Where the hard plastic nose of an outdoor charging plug enters its handle, a ring must keep out dust and splashing water to IP54, from −25 °C up to about 100 °C beside warm contacts. It is slid from behind onto the nose's D-shaped skirt, of 24.6 mm radius with a flat 17.4 mm above centre and 4.8 mm corners, and two handle halves then close over it from the sides and are welded, forming a bore of about 26.3 mm radius with its flat 19.1 mm above the same centre and 6.5 mm corners; for the halves' draft it draws in by up to 0.2 mm at the corners and lower flanks. Both flats fall 1° to each side, the nose can shift 0.05 mm sideways, and 4.7 mm is free along the nose between its flange and the handle's first rib; 40,000 rings are needed a year.

The gap to close is 26.3 − 24.6 = 1.7 mm, falling to 1.5 mm where the bore draws in, on a D with a slightly sloping flat. I mould the ring to that outline, so it lies on the skirt unstretched and keeps its full height at the corners and along the flat. Silicone stays elastic over the whole temperature range.

The section is 2.2 mm high, so the handle squeezes it by 0.5 mm, or 23%, and by up to 0.7 mm, or 32%, where the bore draws in. If the nose shifts by its 0.05 mm, 0.45 mm remains on the loose side. Rubber needs somewhere to go when squeezed: at 3.2 mm wide, the section fills 6.5 of the 1.7 × 4.7 = 8.0 mm² available, and of about 7 mm² where the gap is 1.5 mm.

All four edges are rounded to 0.8 mm. That helps the first rib pass the ring as the halves close, and still leaves a flat sealing band 1.6 mm wide. The mould parts at the edge of this band, so flash stays off its middle.

CAD program (CadQuery, mm):

```python
"""Nose seal."""

import math
import cadquery as cq

DRAFT = 1
LEAN = math.tan(math.radians(DRAFT))
NOSE_R, NOSE_FLAT, NOSE_CORNER = 25.8, 18.6, 6
SEAL_SEAT = -1.2
SEAL_H = 2.2
SEAL_W = 3.2


def crowned(out):
    """The outline inside the handle: its flat falls to both sides, as the shells' does."""
    top = NOSE_FLAT + out
    roof = (
        cq.Workplane("YZ")
        .polyline([(0, top), (-40, top - 40 * LEAN), (-40, -40), (40, -40), (40, top - 40 * LEAN)])
        .close()
        .extrude(SEAL_W / 2, both=True)
    )
    return (
        cq.Workplane("YZ")
        .circle(NOSE_R + out)
        .extrude(SEAL_W / 2, both=True)
        .intersect(roof)
        .edges("|X")
        .filter(lambda e: e.Center().z > 1 and abs(e.Center().y) > 1)
        .fillet(NOSE_CORNER + out)
    )


seal = (
    crowned(SEAL_SEAT + SEAL_H)
    .cut(crowned(SEAL_SEAT))
    .faces("|X")
    .edges()
    .fillet(0.8)
)

result = seal
```
